A flying wing steers with panels along its trailing edge, and this is the inner one on the right, of about 0.012 m², swinging 30° up and 33° down under 2.4 N of air load at 18 m/s. Measured along the hinge line from the aircraft's centreline, the line sweeping back 17°, the next panel starts at 430 mm, its inner edge running outward toward the rear at 11° from square to the hinge line, and a propeller disc of 114 mm radius about the centreline turns beside the inner end; the wing's rear face is upright and 10 to 11 mm high, and its top slopes down 4° toward the hinge, which is clear tape stuck over the top of wing and panel across a 0.6 mm gap. A control horn sits on top with a backing plate below, which covers 7.2 to 18.5 mm behind the hinge and has two 4.8 mm posts, 8.6 mm long, at 221.5 mm along and 15 back, and at 229 along and 10 back. We need 100 a year.

I mill it from the light polypropylene foam used for model wings, because a panel at the trailing edge must weigh little and survive grass. It runs from 132 to 427.5 mm along the hinge and widens from 33 to 48 mm. The inner edge is cut fore and aft, which keeps it 12 mm outside the propeller's tips.

The hinge is at the top edge, so the nose is bevelled underneath by 41°. The 4° slope takes some of that away, and the bevel itself has about 37° for the 33° of down travel. The upright 1 mm of nose above it touches the wing's rear face at about 29°, and at 33° its corner is squeezed by 0.06 mm, which the soft foam takes.

At 9 mm thick, the foam is 0.4 mm more than the posts are long, so the horn and its plate pinch it. The underside stays flat to 19 mm behind the hinge to seat that plate, then tapers by 6.5° to a blunt trailing edge. Two 5 mm holes pass the posts. The bare foam will twist outboard of the horn, which limits the speed.

CAD program (CadQuery, mm):

```python
"""Right elevon."""

import math
import cadquery as cq

SPAN = 1200
FIN_T = 6
CORE_SPAN = SPAN / 2 - FIN_T
HINGE_GAP = 0.6
PANEL_T, PANEL_FLAT, PANEL_TAPER = 9, 19, 6.5
PANEL_BEVEL, PANEL_LAND = 41, 1  # the bevel under the hinge
PANEL_W, PANEL_WIDENS = 27, 0.049  # width at the root, and its gain per millimetre
PANELS = {
    "elevon": {"start": 132, "end": 427.5, "skew": (17, 11), "rod_at": 229},
}
ROD_STEP = 7.5
HORN_SCREWS = [(-3.8, -15), (3.8, -10)]
POST_HOLE = 5


def tan(angle):
    return math.tan(math.radians(angle))


def panel_outline(side, panel):
    """Corners in the panel's own plane, whose origin is on the hinge axis at its inner end."""
    width = lambda station: PANEL_W + PANEL_WIDENS * station
    length, inner, outer = panel["end"] - panel["start"], width(panel["start"]), width(panel["end"])
    skew = panel["skew"]
    corners = [(0, -HINGE_GAP / 2), (inner * tan(skew[0]), -inner), (length + outer * tan(skew[1]), -outer), (length, -HINGE_GAP / 2)]
    return [(side * x, y) for x, y in corners][::side]


def panel_profile():
    """(y, z) from the nose along the underside."""
    nose, reach = -HINGE_GAP / 2, 60
    return [(nose, -PANEL_LAND), (nose - (PANEL_T - PANEL_LAND) * tan(PANEL_BEVEL), -PANEL_T), (-PANEL_FLAT, -PANEL_T), (-reach, -PANEL_T + (reach - PANEL_FLAT) * tan(PANEL_TAPER))]


def horn_x(side, panel):
    return side * (panel["rod_at"] - panel["start"]) - ROD_STEP / 2


side = 1
panel = PANELS["elevon"]

under = panel_profile()
section = (
    cq.Workplane("YZ")
    .polyline([(1, 1), (under[-1][0], 1), *under[::-1], (1, under[0][1])])
    .close()
    .extrude(CORE_SPAN, both=True)
)

result = (
    cq.Workplane("XY")
    .polyline(panel_outline(side, panel))
    .close()
    .extrude(-PANEL_T)
    .intersect(section)
    .pushPoints([(horn_x(side, panel) + x, y) for x, y in HORN_SCREWS])
    .hole(POST_HOLE)
)
```
